Two of these members, 630 mm apart between centres, tie the side beams of a milling machine's base together, whose inner faces are 880 mm apart. On top, each carries a 70 mm rail beam at either end and a 124 mm wide drive seat in the middle, which pushes lengthwise with up to 1.9 kN; below, a coolant tank of about 50 kg hangs between the pair on M6 screws 15 mm left and 375 mm right of the machine's middle, in two rows 584 mm apart. The rear member lies against an end plate, through which two M5 screw tips stand out 2 mm, at 294 and 346 mm right of the middle and 46 mm above the member's underside; 60 pieces are needed a year.

The lengthwise push is the main load, so the tube lies flat: 100 mm along the machine, 70 mm high, 4 mm wall, S235. Its section modulus that way is about 36,000 mm³. Treated as built in at both ends, it sees 1900 x 880/8 = 209,000 N mm, or 6 MPa.

It is sawn to 880 mm. The tank's screws fall 23 mm inside each member's centreline, which is the opposite side on the front and rear member. I drill both rows, four 9 mm holes for M6 rivet nuts, so one piece serves at both places.

The four 9 mm holes also vent the tube for welding. Two 7 mm holes more go exactly where the M5 tips come through the end plate and clear them by 1 mm all round, so the member still lies flat against it.

The model, in CadQuery:

```python
"""Tank cross member."""

import cadquery as cq

VENT = 7  # the two holes that clear the M5 screw tips
RIVET_NUT = {4: dict(hole=6, head=6.9, high=0.5, long=10, thread=4.5, neck=4.7), 6: dict(hole=9, head=13, high=1.5, long=16.5, thread=6.5, neck=7.2)}
BASE_W = 1120
BASE_L = 2000
END_T = 5
SIDE_W = 120
INNER_X = BASE_W / 2 - SIDE_W
CROSS_W, CROSS_H, CROSS_WALL, CROSS_Z = 100, 70, 4, 516
CROSS_Y = [END_T + CROSS_W / 2 + k * (BASE_L - 2 * END_T - CROSS_W) / 3 for k in range(4)]
DRAIN_X = 320
GUTTER_SCREWS = 52
GUTTER_SCREW_Z = 562
TANK_X = 180
TANK_SCREWS = (390, 584)


def tube(length, w, h, wall, r=None):
    """A hollow section along x that stands on z = 0."""
    r = r or wall + 1
    outer = cq.Workplane("XY").box(length, w, h).edges("|X").fillet(r)
    inner = cq.Workplane("XY").box(length, w - 2 * wall, h - 2 * wall).edges("|X").fillet(r - wall)
    return outer.cut(inner).translate((0, 0, h / 2))


def cross_member(side):
    """Two holes in one side clear the M5 screw tips, where it lies against an end plate."""
    vents = (
        cq.Workplane("XZ", origin=(DRAIN_X, side * CROSS_W / 2, GUTTER_SCREW_Z - CROSS_Z))
        .rarray(GUTTER_SCREWS, 1, 2, 1)
        .circle(VENT / 2)
        .extrude(side * 2 * CROSS_WALL)
    )
    return tube(2 * INNER_X, CROSS_W, CROSS_H, CROSS_WALL).cut(vents)


def make_tank_cross_member():
    off = (CROSS_Y[3] - CROSS_Y[2] - TANK_SCREWS[1]) / 2
    # two rows, so that one piece serves both ends of the tank
    rivet_holes = (
        cq.Workplane("XY", origin=(TANK_X, 0, 0))
        .rarray(TANK_SCREWS[0], 2 * off, 2, 2)
        .circle(RIVET_NUT[6]["hole"] / 2)
        .extrude(2 * CROSS_WALL)
    )
    return cross_member(1).cut(rivet_holes)


result = make_tank_cross_member()
```
